A limb cuff on an exoskeleton leg has to stand in from its side bar, so that the patient's leg clears the joint's arm just below.

Take the floor of the bar's channel as datum. The channel is 25.1 wide with flanges 8 high. One M6 screw passes through the floor into a thread that starts 2.5 behind it and is 7 deep; its head is 10 across and 6 tall. Along the bar there is 18 mm free above that screw and 33 below. The cuff's carrier is 3 mm thick, with a flat 16 wide and two 4.5 holes 22 apart along the bar, and has 5 mm of foam on it. The foam's face must lie at least 37.5 from the datum.

The cuff pushes fore and aft with up to 357 N, centred 67 mm beyond the face that the carrier sits on. Every gram counts. We need 60 a year.

Height follows from the stack: 37.5 less 8 of carrier and foam is 29.5, so the block is 30 tall. It is milled from 7075-T6, tumbled and anodised.

A solid block would bury the M6 head, so I leave a 4.5 floor and two posts with a 13 gap between them, which lets in the head and its key. The base is 24.8 wide and keyed by the channel's flanges, so one screw is enough and the cuff can't turn. At 32 long it stays within the 18 mm above the screw.

Each post is 16 x 9.5 and has an M4 thread 10 deep in its top. Two 6 mm bores from below, 15 deep, lighten each post and stop short of the thread. At the posts' root 357 N x (25.5 + 67) mm over about 491 mm³, less bores and rounded corners, is 67 MPa, against 503 at yield. The posts are sized by the screws and the carrier's flat, not by strength.

The part in build123d (millimetres):

```python
"""Cuff block. Sets a lower cuff in from the bar, so that its liner keeps the limb off the joint's arm."""

from build123d import *

PITCH = {2.5: 0.45, 3: 0.5, 4: 0.7, 5: 0.8, 6: 1}
CLEAR = {2.5: 2.7, 3: 3.4, 4: 4.5, 5: 5.5, 6: 6.6}
BLOCK_W, BLOCK_L, BLOCK_H, BLOCK_FLOOR, BLOCK_GAP, BLOCK_THREAD = 24.8, 32, 30, 4.5, 13, 10
BLOCK_CORE_X, BLOCK_CORE_D, BLOCK_CORE_L = 3.6, 6, 15  # its posts are drilled hollow from the bar's side
SPACER_SCREW_Y = 6
CUFF_SCREW_Y = 11
CARRIER_SEAT = 8
BASE = (Align.CENTER, Align.CENTER, Align.MIN)
HANG = (Align.CENTER, Align.CENTER, Align.MAX)


def level(z):
    return Plane.XY.offset(z)


def disc(d, z0, z1, mode=Mode.ADD):
    with Locations((0, 0, z0)):
        Cylinder(d / 2, z1 - z0, align=BASE, mode=mode)


def bore(d, z0, z1):
    disc(d, z0, z1, Mode.SUBTRACT)


def drill(points, d):
    with Locations(*points):
        Hole(d / 2)


def tap_blind(plane, points, d, depth):
    with Locations(plane), Locations(*points):
        Cylinder(d / 2, depth, align=HANG, mode=Mode.SUBTRACT)
        Cylinder((d - PITCH[d]) / 2, depth + 2 * PITCH[d], align=HANG, mode=Mode.SUBTRACT)


CUFF_SCREWS, SPACER_SCREWS = [[(0, -y), (0, y)] for y in (CUFF_SCREW_Y, SPACER_SCREW_Y)]
BLOCK_CORES = [(x * BLOCK_CORE_X, y * (BLOCK_L + BLOCK_GAP) / 4) for x in (-1, 1) for y in (-1, 1)]

post = (BLOCK_L - BLOCK_GAP) / 2
with BuildPart() as block:
    with BuildSketch():
        RectangleRounded(BLOCK_W, BLOCK_L, 5)
    extrude(amount=BLOCK_FLOOR)
    with BuildSketch(), GridLocations(0, BLOCK_GAP + post, 1, 2):
        RectangleRounded(2 * CARRIER_SEAT, post, 3)
    extrude(amount=BLOCK_H)
    drill([(0, 0)], CLEAR[6])
    tap_blind(level(BLOCK_H), CUFF_SCREWS, 4, BLOCK_THREAD)
    with Locations(*BLOCK_CORES):
        bore(BLOCK_CORE_D, 0, BLOCK_CORE_L)

result = block.part
```
